When a mobile robot backs into its charging dock, two of these touch the dock's sprung pads and pass 10 A at 48 V. Each pad is 20 mm wide, and the robot may park 10 mm off to the side. The contact sits on the flat outer face of a plastic block that is 22 mm high and 9 mm thick, in a 5.5 mm hole; the two holes are 60 mm apart. Behind the block it must take a washer of 1 mm, a 4.7 mm nut, a 0.8 mm ring terminal for M5 and a second nut. Indoor air, several dockings a day, 200 pieces a year.

At 10 mm off, a 20 mm pad still has to land on metal. A round head of 18 mm keeps a flat of 16 mm, so 10 + 8 - 10 = 8 mm of overlap remains, and it fits the block's 22 mm face. The head is 3 mm thick with a 1 mm chamfer, so that a pad arriving from the side slides up instead of catching.

Head and stud are one piece, which leaves no joint in the current's path. The stud is M5 and 25 mm long: block, washer, nuts and terminal take 20.2 mm. Its threaded section of about 14 mm² carries 10 A at 0.7 A/mm².

I turn it from C360 brass bar, which cuts and threads cleanly, and nickel-plate it against tarnish. Nothing keys the head in the block, so it has to be held by its rim while the nuts are tightened.

CAD program (CadQuery, mm):

```python
"""Charging contact."""

import cadquery as cq

CONTACT_D = 18
CONTACT_T = 3
CONTACT_L = 25

r = CONTACT_D / 2

# A half section (radius, z), revolved about z.
result = (
    cq.Workplane("XZ")
    .polyline(
        [
            (0, CONTACT_T),
            (r - 1, CONTACT_T),
            (r, CONTACT_T - 1),
            (r, 0),
            (2.5, 0),
            (2.5, 0.5 - CONTACT_L),
            (2, -CONTACT_L),
            (0, -CONTACT_L),
        ]
    )
    .close()
    .revolve(360, (0, 0, 0), (0, 1, 0))
)
```
